- The vacuum chamber of a parcel gripper, between its stem and the plate that carries the cups.
- Stem: four 13 mm rods on a 60 mm circle at 0, 90, 180 and 270°, with M5 threads in their ends.
- Cup plate: 132 mm across, on a 1 mm gasket, held by six M4 on a 119 mm circle, the first at 0°. Its middle, 86 mm across, reaches 6 mm into the chamber, and the four valves on it, on a 66 mm circle at 45, 135, 225 and 315°, reach 18 mm; air must still pass above them.
- Hoses: two, arriving round the rod at 90°. Their fittings have M10×1 studs 7 mm long and 14 mm hexagons.
- Vacuum: up to 0.85 bar below the room. No leaks at the screws.
- It swings at the end of a robot arm, so weight counts.
- Keep within 150 mm diameter.
- 300 a year, indoors.

I turn the head from 6061-T6 as a cup, open toward the cup plate. One piece has no joint in its roof that could leak.

The chamber is 106 mm across and 24 mm deep, so with 18 mm taken up, 6 mm stay free for air. The wall is 13 mm thick because the M4 threads stand in it, with more than 4 mm of metal and gasket on either side.

The roof is 10 mm, which gives the hose studs their full 7 mm of thread; the vacuum stresses it with less than 2 MPa. In the middle a 76 mm boss makes it 18 mm thick where the rods stand. Their screws come from inside, so bonded seals under the heads keep the vacuum in.

The hose ports lie at 46.5 mm radius, 12° to either side of the rod. The hexagons clear each other by about 3 mm. A spanner's jaw does not go between them, so they are tightened with a socket. A 14 mm socket is about 20 mm across and needs 10 mm from the port's axis, where the full boss would leave 8.5 mm. I therefore cut the boss back by a 22 mm spotface round each port, 8 mm deep, down to the roof; it stays 0.8 mm clear of the rod. The socket passes the other port's hexagon with about 1 mm to spare. The head weighs about 0.8 kg and is anodised.

CAD program (FreeCAD, mm):

```python
"""Suction head, drawn upside down: Z = 0 is the face on the stem, and +Z points to the cup plate."""

import math
import FreeCAD as App
import Part
from FreeCAD import Vector

DRILL_POINT = 140
PITCH = {3: 0.5, 4: 0.7, 5: 0.8, 6: 1, 8: 1.25, 10: 1.5}
CLEAR = {3: 3.4, 4: 4.5, 5: 5.5, 6: 6.6, 8: 9, 10: 11, 16: 17.5}


def ring(pcd, count, start=0, centre=(0, 0)):
    """Evenly spaced points on a pitch circle."""
    return [polar(pcd / 2, start + 360 * k / count, centre) for k in range(count)]


def polar(radius, angle, centre=(0, 0)):
    return centre[0] + radius * math.cos(math.radians(angle)), centre[1] + radius * math.sin(math.radians(angle))


RODS = ring(60, 4, 0)
HEAD = [(0, 0), (38, 0, -1), (38, 8), (67, 8, -2), (67, 18), (66, 19), (66, 42, -0.5), (53, 42, -0.5), (53, 18), (0, 18)]
HEAD_H, HEAD_TOP, HEAD_ROOF, HEAD_PORTS, HEAD_SCREWS = 42, 8, 18, [polar(46.5, a) for a in (78, 102)], ring(119, 6, 0)


def chamfered(profile):
    """A profile with its chamfers as corners of their own."""
    points = []
    for before, (r, z, *edge), after in zip(profile[-1:] + profile[:-1], profile, profile[1:] + profile[:1]):
        if edge:
            for other in (before, after):
                share = -edge[0] / math.dist(other[:2], (r, z))
                points.append((r + (other[0] - r) * share, z + (other[1] - z) * share))
        else:
            points.append((r, z))
    return points


def turned(profile):
    """A profile revolved about the Z axis."""
    points = [Vector(r, 0, z) for r, z in chamfered(profile)]
    face = Part.Face(Part.makePolygon(points + points[:1]))
    return face.revolve(Vector(0, 0, 0), Vector(0, 0, 1), 360)


def drill_tip(d):
    return d / 2 / math.tan(math.radians(DRILL_POINT / 2))


def tapped(d, depth):
    """A blind tapped hole, down from Z = 0, with its pilot hole."""
    pitch = PITCH[d]
    pilot, full = round(d - pitch + 0.01, 1), depth + 2 * pitch
    return turned([(0, 1), (d / 2, 1), (d / 2, -depth), (pilot / 2, -depth), (pilot / 2, -full), (0, -full - drill_tip(pilot))])


cuts = [Part.makeCylinder(CLEAR[5] / 2, HEAD_ROOF + 2, Vector(x, y, -1)) for x, y in RODS]
for x, y in HEAD_PORTS:
    cuts.append(Part.makeCylinder(22 / 2, HEAD_TOP + 1, Vector(x, y, -1)))  # room in the boss for the socket that tightens the fittings
    cuts.append(Part.makeCylinder(10 / 2, HEAD_ROOF - HEAD_TOP + 2, Vector(x, y, HEAD_TOP - 1)))
screw_hole = tapped(4, 10)
cuts += [screw_hole.translated(Vector(x, y, HEAD_H)) for x, y in HEAD_SCREWS]

part = turned(HEAD)
for cut in cuts:
    part = part.cut(cut)

result = part.removeSplitter()
Part.show(result)
```
